Trim for the base of a laboratory instrument. It hides the upper edges of the base covers and closes the gap to the bed plate, so that spills stay out of the electrics. Datum: bench z = 0, y = 0 on the centre line of the deck's plate nests, 4 mm behind the middle of the deck.
- Covers: 2 mm edges, outer faces at x = ±125 and y = -106, front corners 30 mm, up to z = 56.6. At the rear the side covers' edges curve upward, radius 23.4 mm, to a vertical line at y = 96.4.
- Bed: x = ±107.6, y = -88.6 to 78.6, front corners 12.6 mm, z = 63 to 75. M3 threads in its underside at (±40, -83) and (±40, 73).
- Column trim and front panel start at z = 89; the panel's face is at y = 79. The space below it must be closed.
- The deck slides across at z = 78, from y = -76 to 68.
- A hand may lean on it with 80 N. It is wiped with 70% ethanol.
- 150 a year.

One profile runs along the front, round the corners, back along both sides and up to the column. Its groove follows all these bends, so a mould would need several slides. For 150 a year it is printed in PA12, which needs no tool, and painted.

The groove is 3 mm deep and takes the covers' 2 mm edges with a little play. Under a leaning hand the trim can sink only 0.4 mm before it rests on them. The profile's top is at z = 76, so the deck clears it by 2 mm.

The inner lip ends 0.4 mm from the bed, a narrow joint for sealant. A 3 mm cross wall stands behind the bed and rises to z = 88.6, which closes the space under the front panel. At the two rear corners the profile turns upward and its lip leaves the bed. Lip and wall alone would leave a three-sided hole there, 2.7 mm long and 5 mm high, through which a spill could run into the base. So a web fills the space under the lip, from x = ±108 to ±111, from y = 73 back to the wall and down to z = 70. It keeps the same 0.4 mm joint to the bed.

Four lugs, 6 mm thick, reach under the bed and take M3 screws from below. No screw head shows, and none needs a hole through the bed's wet side.

The model, in FreeCAD:

```python
"""Base trim."""

import math
import FreeCAD as App
import Part
from FreeCAD import Vector

HALF_W = 125
FRONT_Y = -106
SHEET = 2
WALL = 3
BASE_R = 30
BASE_SEAM_Z = 54
COLUMN_Y = 99
HEEL_R = 26
TRIM_W, TRIM_H, TRIM_PROUD, TRIM_BAND, TRIM_FLAT = 17, 22, 2, 4, 4
GROOVE, PLAY = 3, 0.4  # the trim's groove takes the edges of the covers
TRIM_SPLIT_Z = 89  # the trim is parted behind the deck
PANEL_H, PANEL_INSET = TRIM_H - 2, 14.6  # the column trim has the same profile, and the front panel is bonded behind its lip
BED_Z = 63
WEB_Z = 70  # foot of the webs at the rear corners
UP = Vector(0, 0, 1)
BACK = Vector(0, 1, 0)

CLEARANCE = 3.4
LUG_GRIP = 6
LUGS = [(x, y) for x in (-40, 40) for y in (FRONT_Y + TRIM_W + 6, COLUMN_Y - PANEL_H - 6)]


def swept(section, start, inward, forward, corners):
    """A section (inward, forward) swept both ways from the middle of the machine round (x, y, z, radius) corners."""
    points = [Vector(*start)] + [Vector(*c[:3]) for c in corners]
    last = points[0]
    outline = [last + inward * u + forward * v for u, v in section]
    face = Part.Face(Part.makePolygon(outline + outline[:1]))
    pieces = []
    for before, here, after, corner in zip(points, points[1:], points[2:], corners):
        coming, going = (here - before).normalize(), (after - here).normalize()
        angle = coming.getAngle(going)
        reach = corner[3] * math.tan(angle / 2)
        bend = here - coming * reach
        pieces.append(face.extrude(bend - last))
        face = face.translated(bend - last)
        axis = coming.cross(going).normalize()
        centre = bend + axis.cross(coming) * corner[3]
        pieces.append(face.revolve(centre, axis, math.degrees(angle)))
        face = face.rotated(centre, axis, math.degrees(angle))
        last = here + going * reach
    pieces.append(face.extrude(points[-1] - last))
    half = pieces[0].multiFuse(pieces[1:]).removeSplitter()
    return half.fuse(half.mirror(Vector(0, 0, 0), Vector(1, 0, 0))).removeSplitter()


BASE_PATH = ((0, FRONT_Y, BASE_SEAM_Z), BACK, UP, [(HALF_W, FRONT_Y, BASE_SEAM_Z, BASE_R), (HALF_W, COLUMN_Y, BASE_SEAM_Z, HEEL_R), (HALF_W, COLUMN_Y, TRIM_SPLIT_Z - PLAY)])
TRIM_SKIN = [(TRIM_W, PANEL_H), (TRIM_W, TRIM_H), (TRIM_W - TRIM_FLAT, TRIM_H), (0.1 - TRIM_PROUD, TRIM_BAND), (-TRIM_PROUD, 0)]
TRIM_SECTION = [*TRIM_SKIN, (-PLAY, 0), (-PLAY / 2, GROOVE), (SHEET + PLAY / 2, GROOVE), (SHEET + PLAY, 0), (4.8, 0), (5, 5),
                (PANEL_INSET - PLAY - 0.1, PANEL_H - 3), (PANEL_INSET - PLAY, PANEL_H)]

part = swept(TRIM_SECTION, *BASE_PATH)

# cross wall under the front panel
wall_w = 2 * (HALF_W - PANEL_INSET) + 2
adds = [Part.makeBox(wall_w, WALL, TRIM_SPLIT_Z - PLAY - BED_Z, Vector(-wall_w / 2, COLUMN_Y - PANEL_H, BED_Z))]
# webs under the lip at the rear corners, where it curves up off the bed
heel = Vector(-HALF_W, COLUMN_Y - HEEL_R, BASE_SEAM_Z + HEEL_R)  # centre of the curve
curve = Part.makeCylinder(HEEL_R - TRIM_H + 1, 2 * HALF_W, heel, Vector(1, 0, 0))  # the webs end halfway into the lip
for x in (TRIM_W - HALF_W - WALL, HALF_W - TRIM_W):
    web = Part.makeBox(WALL, HEEL_R - PANEL_H + 1, heel.z + 1 - WEB_Z, Vector(x, heel.y, WEB_Z))  # 1 into the cross wall
    adds.append(web.cut(curve))

holes = []
for x, y in LUGS:
    length = 27 if y < 0 else 20
    middle = y - 6 if y < 0 else y
    adds.append(Part.makeBox(14, length, LUG_GRIP, Vector(x - 7, middle - length / 2, BED_Z - LUG_GRIP)))
    holes.append(Part.makeCylinder(CLEARANCE / 2, LUG_GRIP, Vector(x, y, BED_Z - LUG_GRIP)))

part = part.multiFuse(adds).removeSplitter()
result = part.cut(holes).removeSplitter()
Part.show(result)
```
